- Keeps a suspension coil spring upright in a small robot's base.
- The spring: 14 mm inside, 18 mm outside, 88 mm free, 75 mm as fitted. Its top bears on the underside of a 3 mm steel deck.
- The part hangs from that deck at a 6.6 mm hole on the spring's axis.
- The spring's foot sits on a swinging arm. It moves up 4.4 mm and down 10.3 mm from rest, and shifts up to 3.4 mm sideways as it does.
- The deck takes the spring force, up to 68 N. This part sees only light side pressure.
- Needed: 400 a year. It must not wear the spring or rattle loose.

A spring nearly five times as long as its coils are wide tends to bow, so I guide its upper 45 mm. The top 12 mm of the guide is parallel at 12.7 mm, a stock bar size, which centres the 14 mm bore with 0.65 mm all round.

A straight rod would rub lower down. When the foot shifts 3.4 mm, the coils 45 mm below the deck move about 2 mm. So the guide tapers to 7.5 mm at the tip, where there is 3.25 mm of room. At full bump the tip is still about 26 mm above the spring's foot.

With so little load aluminium is enough, and it turns fast. The top has an M6 thread 14 mm deep, for one screw down through the deck. The end face pulls flat against the steel and keeps the guide square. Medium threadlocker on the screw keeps it from rattling loose.

The model, in build123d:

```python
"""Spring guide. Hangs from the deck inside the spring; it tapers, as the spring's foot shifts up to 3.4 sideways."""

from build123d import *

LEAD_IN, UNDER_TAP = 0.4, 4  # chamfer of seats and shafts; drilled depth below a thread
GUIDE_D, GUIDE_L, GUIDE_SEAT, GUIDE_TIP, GUIDE_TAP = 12.7, 45, 12, 7.5, 14


def turned(*points):
    """Half a section (radius, z), to revolve about z."""
    return Face(Wire.make_polygon([(r, 0, z) for r, z in points]))


def blind(places, d, depth, core=None, drilled=None):
    """Blind holes with the drill's point; a tapped one is d wide to depth, and core wide on to drilled."""
    core, drilled = core or d, drilled or depth
    steps = [(d / 2, -depth), (core / 2, -depth)] if drilled > depth else []
    tool = Solid.revolve(turned((0, 1), (d / 2, 1), *steps, (core / 2, -drilled), (0, -drilled - 0.3 * core)), 360, Axis.Z)
    return [place * tool for place in places]


r = GUIDE_D / 2
with BuildPart() as guide:
    revolve(turned((0, 0), (r - LEAD_IN, 0), (r, -LEAD_IN), (r, -GUIDE_SEAT), (GUIDE_TIP / 2, -GUIDE_L), (0, -GUIDE_L)), Axis.Z)
    add(blind([Pos()], 6, GUIDE_TAP, 5, GUIDE_TAP + UNDER_TAP), mode=Mode.SUBTRACT)  # M6

result = guide.part
```
